At the top of a stacker's lift cylinder, one block joins three things: the ram, the moving mast and the pin that carries the two chain wheels.

Datum is the underside of the mast's head plate, which rests on the block.
- Pin: 30 mm diameter, crosswise, its axis 62 mm below the datum. The wheels' hub stacks begin 35 mm either side of the centre and bear on the block.
- Ram: 40 mm diameter, its shoulder 130 mm below the datum, with a spigot 29.94 mm across and 30 long above it. The spigot must be locked against lifting out.
- Head plate: two M12 screws, 20 mm either side of the centre along the pin's direction, reaching 21 mm below the datum.

The ram pushes up with 33 kN, or 39 at relief pressure. Almost all of it goes into the pin. We make 150 a year, for dry indoor use.

The push runs straight up from the ram's shoulder to the pin, so a plain solid block does the job. I saw it from square C45 bar of 69.85 mm. That width puts the side faces where the wheels' hub stacks begin, and the length is the 130 mm between ram and head plate.

The socket for the spigot is 30 mm across and 32 deep. The spigot is 2 mm shorter, so the shoulder bears on the block's underside and the spigot's end stays free. At 39 kN that ring of contact, 40 mm outside and 30 inside, sees 71 MPa. A threaded M8 cross hole, 16 mm up, takes a set screw that locks the spigot.

The pin's bore lies 68 mm up and leaves 21 mm of solid steel above the socket. The two M12 threads are 24 mm deep. Their drilled holes end nearly 18 mm above the pin's bore.

Socket and pin seat are bored; the finish is blackened.

The part in FreeCAD (millimetres):

```python
"""Ram head. z = 0 is the block's underside, 130 below the brief's datum, and the pin runs along y. INNER_TOP is that datum's height in the truck."""

import FreeCAD as App
import Part
from FreeCAD import Vector

PITCH = {3: 0.5, 4: 0.7, 5: 0.8, 6: 1, 8: 1.25, 10: 1.5, 12: 1.75, 16: 2}  # ISO metric coarse
TAP_DRILL = {3: 2.5, 4: 3.3, 5: 4.2, 6: 5, 8: 6.8, 10: 8.5, 12: 10.2, 16: 14}
INNER_TOP = 1986
B6206 = (30, 62, 16)
RAM_HEAD_W, RAM_HEAD_H, RAM_SPIGOT, RAM_SOCKET, RAM_HEAD_SCREW = 69.85, 130, 30, 32, 20
RAM_TOP, CROSS_PIN_Z = INNER_TOP - RAM_HEAD_H, INNER_TOP - 62  # the head plate, 6 above the wheels, keeps the chains on them


def grid(dx, dy, z=0):
    return [Vector(x, y, z) for x in sorted({-dx / 2, dx / 2}) for y in sorted({-dy / 2, dy / 2})]


def drill(shape, points, d, depth, above=0, way=Vector(0, 0, -1)):
    """Holes from each point along the way, in the shape."""
    return shape.cut([Part.makeCylinder(d / 2, depth + above, p - way * above, way) for p in points])


def tap_blind(shape, points, d, depth):
    """Blind threads, drilled three pitches deeper."""
    shape = drill(shape, points, d, depth, 1)
    return drill(shape, points, TAP_DRILL[d], depth + 3 * PITCH[d])


head = Part.makeBox(RAM_HEAD_W, RAM_HEAD_W, RAM_HEAD_H, Vector(-RAM_HEAD_W / 2, -RAM_HEAD_W / 2, 0))
head = drill(head, [Vector(0, RAM_HEAD_W / 2, CROSS_PIN_Z - RAM_TOP)], B6206[0], RAM_HEAD_W, way=Vector(0, -1, 0))
head = drill(head, [Vector(0, 0, 0)], RAM_SPIGOT, RAM_SOCKET, way=Vector(0, 0, 1))
head = tap_blind(head, grid(0, 2 * RAM_HEAD_SCREW, RAM_HEAD_H), 12, 24)
head = drill(head, [Vector(RAM_HEAD_W / 2, 0, RAM_SOCKET / 2)], 8, RAM_HEAD_W / 2, way=Vector(-1, 0, 0))

result = head.removeSplitter()
Part.show(result)
```
